- Drives the turning base joint of a small robot arm from a gear motor.
- Datum: the motor's front face, z along its shaft.
- Shaft: 6 mm, with a flat from z 4 to 21 that leaves 5.4 mm across.
- Large gear: module 1, 119 teeth, 20° pressure angle, face from z 19 to 28, axis 68 mm away.
- Needle bearing in the housing, without an inner ring: 12 mm inside, from z 6.8 to 16.8. The housing ends at z 17.
- Joint torque: 10 N m rated, 20 N m peak, both ways, at up to 90°/s.
- The gearhead's own bearing should be spared the tooth load.
- Greased, indoors. 2 a year.

The centre distance settles the teeth: 2 × 68 − 119 = 17. At 20 N m the tooth force is 20 / 0.0595 = 336 N. On 9 mm of face, with a form factor of 3, that is 112 MPa, so strength does not decide the steel.

The bearing does. Its needles run straight on the pinion, which therefore needs a hard, ground 12 mm journal. I use 16MnCr5, case-hardened, so the surface is hard and the core stays tough around the bore.

The journal runs from z 4 to 18 and leaves 3 mm of wall round the shaft. The teeth are 11 mm wide, 1 mm more than the gear on each side, so small errors in height cost no contact. A D bore takes the torque on the shaft's flat, and retaining compound takes up its 0.04 mm of play.

One needle bearing alone would not spare the gearhead's. The gear's middle lies at z 23.5 and the needle bearing's at 11.8, so the teeth overhang it by 11.7 mm. The full tooth load at peak is 336 / cos 20° = 358 N. If the gearhead's bearing sits about 5 mm behind the face, it would still get 358 × 11.7 / 16.8 = 249 N. So the pinion has a second ground 12 mm journal, from z 29 to 41, and I ask the housing's designer for a bracket with a second such needle bearing from z 30 to 40. The teeth then lie between two bearings, 23.2 mm apart. The second takes 358 × 11.7 / 23.2 = 181 N and the first 177 N, which spares the gearhead's.

The housing ends at z 17 only round its needle bearing; its wall round the gears reaches on to the plate under it, at z 45. The bracket is let into that wall's underside, screwed and dowelled, between the gear at z 28 and the plate. It goes on after the gear, which slides past the second journal with 1.5 mm to spare.

The part in build123d (millimetres):

```python
"""Waist pinion."""

import math
from collections import namedtuple
from functools import cache
from build123d import *

CUT = Mode.SUBTRACT
UP = (0, 0, 1)
OUT = (1, 0, 0)
SIDES = (-1, 1)
PITCH = {2: 0.4, 2.5: 0.45, 3: 0.5, 4: 0.7, 5: 0.8, 6: 1, 8: 1.25}
SLIP, LEAD_IN = 0.04, 0.5  # play of a pilot or a bonded bore; chamfer
FOOT_CEILING = 38
PINION_TEETH = 17
ARM_SHAFT = (6, 4, 21)
WAIST_MOTOR_Z = 45
KEY = (8, 7, 10, 4)
HK1210 = (12, 16, 10)


def polar(r, angle):
    return r * math.cos(math.radians(angle)), r * math.sin(math.radians(angle))


def outline(corners):
    """A polygon; a corner (x, y, r) is rounded."""
    with BuildSketch() as sketch:
        Polygon(*[c[:2] for c in corners], align=None)
        for x, y, r in (c for c in corners if len(c) == 3):
            fillet(sketch.vertices().sort_by_distance((x, y, 0))[0], r)
    return sketch.sketch


def rect(x0, x1, y0, y1, r=0):
    return outline([(x, y, r) if r else (x, y) for x, y in ((x0, y0), (x1, y0), (x1, y1), (x0, y1))])


def disc(d, *centres):
    with BuildSketch() as sketch:
        with Locations(*centres or [(0, 0)]):
            Circle(d / 2)
    return sketch.sketch


FLAT = 0.8  # a drive flat touches a circle of this share of the shaft's diameter


def flatted(d, play=0):
    """A shaft's section with its drive flat, or with play the D bore that fits it."""
    with BuildSketch() as sketch:
        Circle((d + play) / 2)
        add(rect((FLAT * d + play) / 2, d, -d, d), mode=CUT)
    return sketch.sketch


def along_z(sketch, z0, z1, mode=Mode.ADD):
    """Extrudes a sketch in (x, y)."""
    extrude(Plane.XY.offset(z0) * sketch, z1 - z0, dir=UP, mode=mode)


def spin(corners, place=Location(), mode=Mode.ADD):
    """Revolves a half section in (r, z) about the z of a place."""
    revolve(place * (Plane.XZ * outline(corners)), Axis(place.position, Plane(place).z_dir), mode=mode)


def axis_at(point, z, x=None):
    """A place whose z points along z."""
    return Plane(origin=point, z_dir=z, x_dir=x or (OUT if abs(z[0]) < 1e-6 else UP)).location


Turned = namedtuple("Turned", "start outer inner chamfer", defaults=((), LEAD_IN))


def flank(shape, inside=False):
    """One side of a turned piece as (r, z), with a chamfer on each free edge."""
    steps, way, z, line = (shape.inner if inside else shape.outer), (-1 if inside else 1), shape.start, []
    steps = steps or [(0, shape.outer[-1][1])]
    for k, (d, end) in enumerate(steps):
        for near, at, inward in ((k - 1, z, 1), (k + 1, end, -1)):
            drop = way * (d - steps[near][0]) / 2 if 0 <= near < len(steps) else math.inf
            c = min(shape.chamfer, abs(end - z) / 3) if d and drop > 1.5 * shape.chamfer else 0
            line += ([(d / 2 - way * c, at), (d / 2, at + inward * c)] if c else [(d / 2, at)])[::inward]
        z = end
    return line


def lathe(shape):
    spin(flank(shape) + flank(shape, inside=True)[::-1])


def pilot(hole):
    """Diameter and depth of the drilling that comes first."""
    d = {"tapped": round((hole.d - PITCH.get(hole.d, 0)) * 20) / 20, "reamed": round((hole.d - 0.2) * 20) / 20, "clear": hole.d}[hole.kind]
    return d, hole.depth + (0 if hole.through else {"tapped": 2 * PITCH.get(hole.d, 0), "reamed": 1, "clear": 0}[hole.kind])


def drill(holes):
    tools = []
    for hole in holes:
        r, (d, deep) = hole.d / 2, pilot(hole)
        if isinstance(hole.head, tuple):
            mouth = [(hole.head[0] / 2, 0), (hole.head[0] / 2, hole.head[1]), (r, hole.head[1])]
        else:
            mouth = [(hole.head / 2, 0), (r, hole.head / 2 - r)] if hole.head else [(r, 0)]
        step = [(d / 2, hole.depth), (d / 2, deep)] if deep > hole.depth else []
        section = [(0, 0), *mouth, (r, hole.depth), *step, (0, deep + (0 if hole.through else 0.3 * d))]
        tools.append(axis_at(hole.at, hole.along) * hole_solid(tuple(section)))
    add(tools, mode=CUT)


@cache
def hole_solid(section):
    with BuildPart() as solid:
        spin(section)
    return solid.part


def tooth(module, teeth, backlash, steps=2):
    """One flank as (radius, half angle): its root, then its involute in even steps to the tip."""
    r = module * teeth / 2
    base, root, tip = r * math.cos(math.radians(20)), r - 1.25 * module, r + module

    def half(at):
        roll = math.acos(min(base / at, 1))
        return math.degrees((math.pi * module / 2 - backlash) / (2 * r) + 0.0149 - math.tan(roll) + roll)

    start = max(base, root)
    return [(at, half(at)) for at in (root, *[start + (tip - start) * k / steps for k in range(steps + 1)])]


BACKLASH = 0.03


def spur(module, teeth):
    """An involute gear's outline, with a tooth on x."""
    root, start, middle, tip = tooth(module, teeth, BACKLASH)
    with BuildLine(mode=Mode.PRIVATE) as one:
        for s in SIDES:
            ThreePointArc(*[polar(r, s * h) for r, h in (start, middle, tip)])
            if start[0] > root[0]:
                Line(polar(root[0], s * root[1]), polar(start[0], s * start[1]))
        Line(polar(tip[0], -tip[1]), polar(tip[0], tip[1]))
        Line(polar(root[0], root[1]), polar(root[0], 360 / teeth - root[1]))
    return Face(Wire([edge.rotate(Axis.Z, 360 * k / teeth) for k in range(teeth) for edge in one.edges()]))


def keyway(d):
    return rect(0, d / 2 + KEY[1] - KEY[3] + 0.6, -KEY[0] / 2, KEY[0] / 2, 0.6)


SLEEVE_LOW = FOOT_CEILING - 6
WAIST_GEAR_Z = SLEEVE_LOW - 15
Gear = namedtuple("Gear", "blank module teeth z0 z1 shaft holes seat", defaults=(0, (), None))


def motor_pinion(start, outer, module, teeth, width, shaft, beyond=()):
    """outer ends with the teeth; beyond: the steps that follow them."""
    end, steps = outer[-1][1], [*outer, *beyond]
    return Gear(Turned(start, steps, [(FLAT * shaft, steps[-1][1])], 0.2), module, teeth, end - width, end, shaft)


FAR_JOURNAL = HK1210[0], WAIST_MOTOR_Z - 4  # diameter, end; runs in the bracket's needle bearing, and stays 4 clear of the plate under the housing
WAIST_PINION = motor_pinion(ARM_SHAFT[1], [(HK1210[0], WAIST_MOTOR_Z - WAIST_GEAR_Z - 10), (PINION_TEETH + 2, WAIST_MOTOR_Z - WAIST_GEAR_Z + 1)], 1, PINION_TEETH, 11, ARM_SHAFT[0], [FAR_JOURNAL])


def cut_flats(d, spans):
    for z0, z1 in spans:
        along_z(rect(FLAT * d / 2, d, -d, d), z0, z1, CUT)


gear = WAIST_PINION
keyed = False

blank, tip, core = gear.blank, gear.module * (gear.teeth + 2), gear.module * (gear.teeth - 4)
with BuildPart() as wheel:
    lathe(blank._replace(outer=[(core if math.isclose(d, tip) else d, z) for d, z in blank.outer]))
    if keyed:
        along_z(keyway(blank.inner[0][0]), blank.start, blank.outer[-1][1], CUT)
    if gear.shaft:
        along_z(flatted(gear.shaft, SLIP), blank.start, blank.outer[-1][1], CUT)
    if gear.seat:
        cut_flats(gear.seat[0], [gear.seat[1:]])
    along_z(spur(gear.module, gear.teeth) - disc(core - 1), gear.z0, gear.z1)
    if gear.holes:
        drill(gear.holes)

result = wheel.part
```
